- Softens the noise of the air that leaves a robot vacuum's blower.
- Datum: centre of the blower's outlet face; x outward, y sideways, z up.
- Outlet: opening 16 wide and 23 high, with a wall of 1.5 mm round it. The part is glued on this face.
- Ahead: the robot's curved, slotted side wall, 13 mm away at the nearest. The air has to spread along it to reach the slots.
- Room: from y = -13 to 15, where screw lugs begin; 20 mm up and down.
- The air must not be throttled.
- Warm, filtered air; vibration from the blower.
- 60,000 a year.

Whatever quietens the outlet must leave its 16 x 23 mm free, so the part is a sleeve round the jet, not a pad in it. Open foam takes up sound and doesn't pass vibration on to the housing. Die cutting from sheet suits a flat frame, and costs only a steel-rule tool.

The opening matches the outlet's. The frame is 4.5 mm wide, which covers the outlet's 1.5 mm wall and stands 3 mm beyond it. That makes 25 x 32 mm, and keeps it between the screw lugs.

Its length is 8 mm. That leaves 5 mm to the side wall at the nearest corner, so the air can still turn and spread to the slots. How many decibels it saves is to be tested.

The model, in build123d:

```python
"""Muffler. A foam sleeve on the blower's outlet. Drawn lying flat from the datum: x is sideways, y up and z outward."""

import math
from build123d import *

DRAFT = 0.6
CUT = Mode.SUBTRACT


def rect(x0, x1, y0, y1, r=0):
    with BuildSketch() as sketch:
        with Locations(((x0 + x1) / 2, (y0 + y1) / 2)):
            if r:
                RectangleRounded(abs(x1 - x0), abs(y1 - y0), r)
            else:
                Rectangle(abs(x1 - x0), abs(y1 - y0))
    return sketch.sketch


def merged(*sketches, less=(), within=None):
    with BuildSketch() as sketch:
        for one in sketches:
            add(one)
        for one in less:
            add(one, mode=CUT)
        if within:
            add(within, mode=Mode.INTERSECT)
    return sketch.sketch


def drafted(sketch, start, end, lean=DRAFT, on=Plane.XY, r=0):
    """Extrudes a sketch, or a list of them, from start to end; its sides lean in by the draft, and r rounds the edges at its end."""
    plane, way = on.offset(start), on.z_dir * math.copysign(1, end - start)
    solids = []
    for face in [f for one in (sketch if isinstance(sketch, list) else [sketch]) for f in one.faces()]:
        solid = Solid.extrude(plane * face, way * abs(end - start))
        if lean:
            sides = [f for f in solid.faces() if abs(f.normal_at().dot(way)) < 0.5]
            solid = solid.draft(sides, Plane(plane.origin, z_dir=way), lean)
        solids.append(solid.fillet(r, solid.faces().sort_by(Axis(plane.origin, way))[-1].edges()) if r else solid)
    return solids


def pad(sketch, start, end, lean=DRAFT, on=Plane.XY, r=0):
    add(drafted(sketch, start, end, lean, on, r))


with BuildPart() as foam:
    pad(merged(rect(-12.5, 12.5, -16, 16, 2), less=[rect(-8, 8, -11.5, 11.5, 1)]), 0, 8, 0)

result = foam.part
```
